With the drive unplugged and the latch released, a drive tray's handle must swing out 54 degrees by itself and stay against its stop, however the tray is held. At the stop the handle's weight can pull it back with about 2 N mm.

Datum: the pivot axis, y rearward, z from mid-height. The spring sits round a 2.5 mm pin, in a gap in the handle's hub that is 3.8 high. The handle gives it a face close beside the pin to push on. The fixed side is a steel wall with its front face at y 8.2. Its nearest vents span x -8.4 to -4.5, one above and one below mid-height, from 0.4 to 4.6 off it. The handle goes in from the front with the spring already in its hub. 300,000 a year, 500 swaps.

The gap round the pin suits a torsion spring, coiled in stainless 301 wire of 0.4. The mean radius is 1.7, so the bore is 3.0. Shutting the lever winds the coil tighter, to about 2.8, which still clears the pin. Some 5.2 turns at 0.55 pitch stand 3.3 high in the 3.8 gap.

The rate, legs included, is 193000 × 0.4⁴ / (64 × 3.4 × 5.7) = 4.0 N mm per radian. A preload of 45 degrees gives 3.1 N mm at the open stop, above the 2 of the weight, and 99 degrees gives 7 when shut.

The short leg, 3.7, pushes on the handle. The long one, 11.5, reaches into the vent and bears on its edge. Free, it points square at the wall, so a hook through the vent can catch it as the handle goes in and wind it.

The model, in FreeCAD:

```python
"""Lever spring, drawn as fitted with the lever open, so already wound by its preload. Free, it has 45 degrees less wrap: coil it to that."""

import math

import FreeCAD as App
import Part
from FreeCAD import Vector

TORSION_WIRE = 0.4
TORSION_R = 1.7
TORSION_PITCH = 0.55
TORSION_START, TORSION_WRAP, LEVER_LEG, FRAME_LEG = 41, 5 * 360 + 71, 3.7, 11.5


def torsion_path():
    """The lever spring's wire, from the leg on the frame to the leg on the lever."""
    height = TORSION_PITCH * TORSION_WRAP / 360
    helix = Part.makeHelix(TORSION_PITCH, height, TORSION_R)
    coil = helix.translated(Vector(0, 0, -height / 2)).Edges[0]
    start, end = coil.valueAt(coil.FirstParameter), coil.valueAt(coil.LastParameter)
    angle = math.radians(90 + TORSION_WRAP)
    frame_leg = Part.LineSegment(start + Vector(0, -FRAME_LEG, 0), start).toShape()
    lever_leg = Part.LineSegment(
        end, end + Vector(math.cos(angle), math.sin(angle), 0) * LEVER_LEG
    ).toShape()
    origin = Vector(0, 0, 0)
    wire = Part.Wire([frame_leg, coil, lever_leg])
    wire.rotate(origin, Vector(1, 0, 0), 180)
    wire.rotate(origin, Vector(0, 0, 1), TORSION_START)
    return wire


path = torsion_path()
leg = path.Edges[0]
profile = Part.Wire(
    Part.makeCircle(
        TORSION_WIRE / 2,
        leg.valueAt(leg.FirstParameter),
        leg.tangentAt(leg.FirstParameter),
    )
)
result = path.makePipeShell([profile], True, True)
Part.show(result)
```
